- Bridges the top of a racing quadcopter's nose, limits the camera's upward tilt, and takes the first knock when the craft lands on its back.
- Datum: centreline at the front top edge of two aluminium cheeks; s runs aft along their tops, h is square to them.
- Cheeks: 4.8 to 8.3 mm either side of the centreline, with M1.6 threads at ±6.2 mm, s 2.2 and 7.6. Screw heads are 2.8 mm wide and 0.9 mm high.
- At 40 degrees, the end of its tilt, the 9.2 mm lens has its top front edge at s 1.05, h -1.27. It must stop there.
- The propellers' tops lie some 7 mm below the datum and shouldn't strike first in a flat landing.
- Daily crashes on concrete; 3,000 a year.

Landing on its back means scraping and blows, so the crest is moulded in PA6, which is tough and slides well. Its base is 1.8 mm thick and screws to both cheeks, which it also holds together.

Three fins, 1.2 mm thick at the root, rise to 6.9 mm and, in a flat landing, touch the ground before the propellers. They climb steeply in front and fall slowly to s 23.5, so there is material behind the peak when it is pushed back. A web between them, 6.4 mm high, keeps them from folding sideways.

Under the front edge hangs a brow 1.27 mm deep, exactly where the lens has to stop. It is 9.1 mm wide, 0.25 mm clear of each cheek. The ears under the front screws are only 0.8 mm thick, so those heads stay below the top face.

The mould parts at the underside: fins in one half, with 1 degree of draft, and brow in the other.

The model, in CadQuery:

```python
"""Crest."""

import math
import cadquery as cq

M16_CLEAR = 1.8
CHEEK_IN = 4.8
BROW = (-35, 21.7)
SLOPE = 8.5  # the rails fall toward the tail
CREST_SCREW_X, CREST_SCREW_S = 6.2, (2.2, 7.6)
CREST_T, CREST_EAR_T, CREST_L, CREST_WIDE_L = 1.8, 0.8, 24.5, 10.5
CREST_HALF, CREST_NOSE_HALF = 7.9, 4.2
FIN_T, FIN_PITCH = 1.2, 3.3
RAMP = [(4.6, CREST_T), (8, 6.9), (23.5, CREST_T)]
CREST_RIB_H = 6.4
BROW_L, BROW_PLAY = 2.4, 0.25
DRAFT = 1
PIVOT = (-30.6, 11.3)
TILT_MAX = 40
LENS_D = 9.2
LENS_FRONT = 8.5


def on_camera(ahead, up, tilt):
    """y and z of a point of the camera at that tilt."""
    a = math.radians(tilt)
    return (
        PIVOT[0] - ahead * math.cos(a) + up * math.sin(a),
        PIVOT[1] + ahead * math.sin(a) + up * math.cos(a),
    )


def rounded(corners, height):
    """A plate through corners (x, y, radius)."""
    plate = cq.Workplane("XY").polyline([c[:2] for c in corners]).close().extrude(height)
    for x, y, r in corners:
        if r:
            plate = plate.edges(cq.selectors.NearestToPointSelector((x, y, height / 2))).fillet(r)
    return plate


def both_sides(half):
    return half + [(-x, y, r) for x, y, r in reversed(half) if x]


def brow_depth():
    """How far the brow hangs under the crest, to stop the lens at the end of its tilt."""
    y, z = on_camera(LENS_FRONT, LENS_D / 2, TILT_MAX)
    a = math.radians(SLOPE)
    return -((y - BROW[0]) * math.sin(a) + (z - BROW[1]) * math.cos(a))


front, ear_end = 0.3, sum(CREST_SCREW_S) / 2
tail = FIN_PITCH + FIN_T / 2 + 0.2
lean = math.tan(math.radians(DRAFT))

crest = rounded(
    both_sides([(CREST_HALF, front, 1.5), (CREST_HALF, CREST_WIDE_L, 3), (tail, CREST_L - 6, 5), (tail, CREST_L, 0.5)]),
    CREST_T,
)
ear = [(CREST_NOSE_HALF, -1, 0), (CREST_HALF + 1, -1, 0), (CREST_HALF + 1, ear_end, 0), (CREST_NOSE_HALF, ear_end, 1.5)]
for side in (1, -1):
    crest = crest.cut(rounded([(side * x, y, r) for x, y, r in ear], CREST_T).translate((0, 0, CREST_EAR_T)))

(front_s, _), (apex_s, apex_h), (rear_s, _) = RAMP
for x in (-FIN_PITCH, 0, FIN_PITCH):
    fin = (
        cq.Workplane("XY", origin=(x, 0, CREST_T))
        .moveTo(0, (front_s + rear_s) / 2)
        .rect(FIN_T, rear_s - front_s)
        .workplane(offset=apex_h - CREST_T)
        .moveTo(0, apex_s + 0.2)
        .rect(FIN_T - 2 * lean * (apex_h - CREST_T), 0.8)
        .loft(ruled=True)
    )
    crest = crest.union(fin)

rib = (
    cq.Workplane("XY", origin=(0, 0, CREST_T))
    .moveTo(0, apex_s - 0.3)
    .rect(2 * FIN_PITCH, 2)
    .workplane(offset=CREST_RIB_H - CREST_T)
    .moveTo(0, apex_s + 0.2)
    .rect(2 * FIN_PITCH, 0.8)
    .loft(ruled=True)
)
brow = (
    cq.Workplane("XY")
    .moveTo(0, front + BROW_L / 2)
    .rect(2 * (CHEEK_IN - BROW_PLAY), BROW_L)
    .extrude(-brow_depth())
)
screws = (
    cq.Workplane("XY")
    .pushPoints([(side * CREST_SCREW_X, s) for side in (1, -1) for s in CREST_SCREW_S])
    .circle(M16_CLEAR / 2)
    .extrude(CREST_T)
)

result = crest.union(rib).union(brow).cut(screws)
```
